- Needed: 4 a year, for one outdoor vehicle.
- Each holds a wing screw that clamps the edge of a removable bay cover by hand.
- It stands on the flat top of a 50 mm wide steel frame rail, on the rail's centreline.
- The screw is M10 × 60. Its axis runs level across the rail, 20 mm above the rail's top face. A nut locks it against one side of the lug.
- The wings turn beside the rail and reach 28 mm from the axis. On two of the four rails a sheet lies 30 mm below the axis there.
- Load: about 5 N m of hand torque, which gives roughly 2.5 kN along the screw.
- Mud and rain; the screw is worked often.

The screw's thrust tries to tip the lug over, so thickness matters more than outline. I cut it from 10 mm S235 plate by laser and tap it M10 right through, which gives one diameter of thread. The steel suits the welded rail.

The head is a 12 mm radius about the screw, leaving 7 mm round the nominal thread. Straight flanks widen it to 36 mm at the foot, 20 mm below the axis, where the bending is greatest and the weld needs length.

At the foot, 2.5 kN × 20 mm = 50 N m acts on 36 × 10² / 6 = 600 mm³. That is 83 MPa, about a third of yield. The foot stays inside the 50 mm rail top, with room for a fillet on both faces.

CAD program (build123d, mm):

```python
"""Catch lug. The origin lies on the screw's axis, in the middle of the plate; z runs along the screw, y up from the rail, whose top is at y = -20."""

import math
from build123d import *

Z = Vector(0, 0, 1)
CATCH_T = 10
CATCH_H = 20


def lug(centre, radius, *root):
    """A round end about centre, joined by tangents to the first and last of the root's corners, which run clockwise."""
    c, touch = Vector(centre), []
    for corner, way in ((Vector(root[-1][:2]), -1), (Vector(root[0][:2]), 1)):
        touch.append(c + (corner - c).normalized().rotate(Axis.Z, way * math.degrees(math.acos(radius / (corner - c).length))) * radius)
    with BuildSketch() as flat:
        with BuildLine():
            flank = Polyline(touch[1], *root, touch[0])
            TangentArc(*touch, tangent=flank % 1)
        make_face()
    return flat.sketch


with BuildPart() as catch:
    extrude(lug((0, 0), 12, (18, -CATCH_H), (-18, -CATCH_H)), amount=CATCH_T / 2, both=True, dir=Z)
    Hole(5)  # M10

result = catch.part
```
